This shaft turns a cleaning head by half a turn and back at each push. x is measured rearward from the capped pen's front.

- Head: flat stem 2.2 x 1 mm, ending at x = 42.7; then a neck 1 x 1 mm to x = 47.4 and an arrowhead 2.2 mm high and 2 mm long. It must slide back 3.2 mm, turn with the shaft, and be held forward against 6.2 N.
- Buffer spring: 3.4 mm outside, bears at x = 38.7 with up to 7.9 N.
- Nozzle: bore 4.8 mm at the front, 5.3 mm at its end, x = 99.1.
- Carrier: flat thrust face at x = 114.5.
- Drive: a collar of 8.3 mm bore with two opposite conical pins, at x = 112.8, 1.1 mm thick at their tips, 3.15 mm from the axis, and 2.75 mm thick at the bore. It moves 10 mm forward and is sprung back. Allow 20 degrees for lost motion.
- Two legs of 0.2 mm thread run the whole length, on opposite sides, and leave at the rear.

Quantity: 200,000 a year.

Half a turn plus 20 degrees is 200 degrees in 10 mm, so the lead is 10 x 360/200 = 18 mm. Two grooves, 1 mm deep, run round an 8 mm barrel. At that lead they lie about 39 degrees from square to the axis, steep enough for the return stroke to drive them too. Their 45 degree flanks let four mould splits draw.

Acetal slides well and flexes. The front is a fork, split from x = 38.7 to 56. Its prongs spread 0.5 mm each to let the arrowhead in, and the nozzle then leaves too little room for them to open. The socket turns the stem, and its floor at x = 45.9 stops it after 3.2 mm.

Behind the fork, two open channels, 1.2 mm wide, lead the thread on either side of a 1 mm web into the barrel's 3 mm bore.

The barrel ends in a 4.2 mm ring, because thrust on a small radius costs less friction torque. It has 0.2 mm of play at each end.

The model, in CadQuery:

```python
"""Shaft. Carries the head in its socket, leads the strand, and is turned by the collar's pins"""

from math import radians, tan
import cadquery as cq

PLAY, DRAFT, CORE_DRAFT = 0.2, 0.5, 0.25  # running play; degrees on walls, and on long polished cores
STROKE = 10
RETREAT = 3.2
NOZZLE_BORE = 5.3
NOZZLE_REAR_X = 99.1
FACE_W = 1
STEM_H = 2.2
NECK_X = (42.7, 47.4)
NECK_H = 1
SHAFT_X, SHAFT_D, FORK_X, CHANNEL_W = 38.7, 4.2, 56, NECK_H + PLAY
BARREL_X, BARREL_D, BARREL_BORE, BARREL_WEB = (NOZZLE_REAR_X + PLAY, 114.3), 8, 3, 1.2
THRUST_D = 4.2  # the barrel ends in a small ring, so that the return spring can turn it back
LEAD, STARTS, GROOVE_DEPTH, GROOVE_ROOT = 18, 2, 1, 1.4  # 200 degrees a push; play leaves the head 180
COLLAR_X = (111.1, BARREL_X[1] + PLAY)
PIN_X = sum(COLLAR_X) / 2


def block(x, y, z):
    """A box between two values on each axis."""
    size = [abs(b - a) for a, b in (x, y, z)]
    return cq.Workplane("XY").box(*size).translate(tuple((a + b) / 2 for a, b in (x, y, z)))


def lean(height, draft=DRAFT):
    return height * tan(radians(draft))


def groove():
    """One helical groove about Z; its 45 degree flanks leave four mould splits"""
    root, half, deep = BARREL_D / 2 - GROOVE_DEPTH, GROOVE_ROOT / 2, GROOVE_DEPTH + 0.3
    helix = cq.Workplane(obj=cq.Wire.makeHelix(LEAD, 1.25 * LEAD, root))
    cutter = (
        cq.Workplane("XZ")
        .polyline([(root, -half), (root, half), (root + deep, half + deep), (root + deep, -half - deep)])
        .close()
        .sweep(helix, isFrenet=True)
    )
    # a plain band is left at the barrel's front, for the gate
    return cutter.cut(block((-LEAD, LEAD), (-LEAD, LEAD), (-LEAD, LEAD - STROKE - 1.7)))


r, barrel, bore = SHAFT_D / 2, BARREL_D / 2, BARREL_BORE / 2
front, rear = BARREL_X
web, front_journal, rear_journal = front + BARREL_WEB, r + 0.15, NOZZLE_BORE / 2 - 0.14

shaft = (
    cq.Workplane("XY")
    .polyline([
        (SHAFT_X, 0), (SHAFT_X, front_journal), (SHAFT_X + 3, front_journal), (SHAFT_X + 4, r), (front - 7, r), (front - 5, rear_journal),
        (front, rear_journal), (front, barrel), (rear - 0.5, barrel), (rear, THRUST_D / 2), (rear, bore),
        (web, bore - lean(rear - web)), (web, 0),
    ])
    .close()
    .revolve(360, (0, 0, 0), (1, 0, 0))
)

# socket; its floor stops the stem
socket = (
    cq.Workplane("YZ", origin=(SHAFT_X, 0, 0))
    .rect(FACE_W + PLAY, STEM_H + PLAY)
    .extrude(NECK_X[0] + RETREAT - SHAFT_X, taper=CORE_DRAFT)
)
shaft = shaft.cut(socket)

# long slot; its front end holds the arrowhead against the spring
shaft = shaft.cut(block((NECK_X[1], FORK_X), (-r, r), (-(STEM_H + PLAY) / 2, (STEM_H + PLAY) / 2)))

# the strand's two channels, which part the fork and pass on into the barrel
channel_z = (-CHANNEL_W / 2, CHANNEL_W / 2)
passage = (BARREL_BORE - 0.5) / 2
channels = (
    block((SHAFT_X, front), (-SHAFT_D, SHAFT_D), channel_z)
    .union(block((front, web), (-passage, passage), channel_z))
    .cut(block((FORK_X, web), (-FACE_W / 2, FACE_W / 2), channel_z))
)
shaft = shaft.cut(channels)

cutter = groove().val()
across = cq.Location(cq.Plane(origin=(PIN_X - LEAD, 0, 0), xDir=(0, 1, 0), normal=(1, 0, 0)))
for start in range(STARTS):
    turn = cq.Location((0, 0, 0), (0, 0, 1), 90 + start * 360 / STARTS)
    shaft = shaft.cut(cq.Workplane(obj=cutter.moved(across * turn)))

result = shaft
```
